A vehicle's battery pack must stay put in use, and also when the vehicle is tipped over for repair. Datum: the middle of the steel floor under the pack.

- Pack: 300 × 130 mm, top 117 mm above the floor, 6.2 kg, which is 61 N in any direction. A shallow cradle already holds its long sides.
- Live posts on the pack's top, 16 mm square, are centred 45 mm to each side of its long centre line.
- A foam pad, 240 × 40 × 10 mm, goes on top of the pack and should be squeezed by about 3 mm.
- Floor: four M5 press nuts at 170 mm lengthwise and 12 mm crosswise from the middle.
- Everything comes out upwards through an opening of 364 × 150 mm, with hand tools.
- A cover lies 144 mm above the floor.
- 100 a year.

One strap over the pack does both jobs: its top holds the pack down and its legs stop it sliding lengthwise. It is 2 mm S235, laser-cut and bent four times into a hat. The legs stand 2 mm off the pack's ends.

The height of 125.8 mm squeezes the foam by 3.2 mm, so the pack cannot rattle and small differences in its height don't matter. With the vehicle upside down, 61 N, spread by the pad over 240 mm of the 304 mm span, bends the top with 30.5 × (152 - 60) = 2.8 N m, or 96 MPa, two fifths of the steel's yield.

At 44 mm wide the strap keeps 15 mm from the live posts, and it is painted as well. The feet make it 356 mm long, so it still lifts out through the opening. Their 6.6 mm holes leave the M5 screws some play.

The part in build123d (millimetres):

```python
"""Battery strap."""

from build123d import *

CLEARANCE = {3: 3.4, 4: 4.5, 5: 5.5, 6: 6.6, 8: 9}
BATTERY = (300, 130, 115)
THIN_T = 2
STRAP_W, STRAP_SPAN, STRAP_FOOT, STRAP_SCREWS, PAD, PAD_SQUEEZE = 44, 304, 26, (340, 24), (240, 40, 10), 3.2
STRAP_H = THIN_T + BATTERY[2] + PAD[2] - PAD_SQUEEZE + THIN_T
CUT = Mode.SUBTRACT


def bar(d, z0, z1, mode=Mode.ADD):
    """A round bar, or a hole, along z between two heights."""
    with Locations((0, 0, (z0 + z1) / 2)):
        Cylinder(d / 2, abs(z1 - z0), mode=mode)


def bent(plane, t, *corners):
    """The section of a sheet that is bent to an inner radius of t, along corners on the middle of its thickness."""
    with BuildSketch(plane) as section:
        with BuildLine():
            path = FilletPolyline(*corners, radius=1.5 * t)
        sides = [Wire(path.edges()).offset_2d(t / 2, side=side, closed=True) for side in (Side.LEFT, Side.RIGHT)]
        add([Face(side) if Face(side).normal_at().Z > 0 else -Face(side) for side in sides])
    return section.sketch


def grid(x, y):
    """The corners of a rectangle about the origin, or the ends of a line if one size is 0."""
    return sorted({(i * x / 2, j * y / 2) for i in (-1, 1) for j in (-1, 1)})


leg, end, top = STRAP_SPAN / 2 + THIN_T / 2, STRAP_SPAN / 2 + STRAP_FOOT, STRAP_H - THIN_T / 2
with BuildPart() as strap:
    extrude(bent(Plane.XZ, THIN_T, (-end, THIN_T / 2), (-leg, THIN_T / 2), (-leg, top), (leg, top), (leg, THIN_T / 2), (end, THIN_T / 2)), STRAP_W / 2, both=True)
    with Locations(*grid(*STRAP_SCREWS)):
        bar(CLEARANCE[6], 0, THIN_T, CUT)

result = strap.part
```
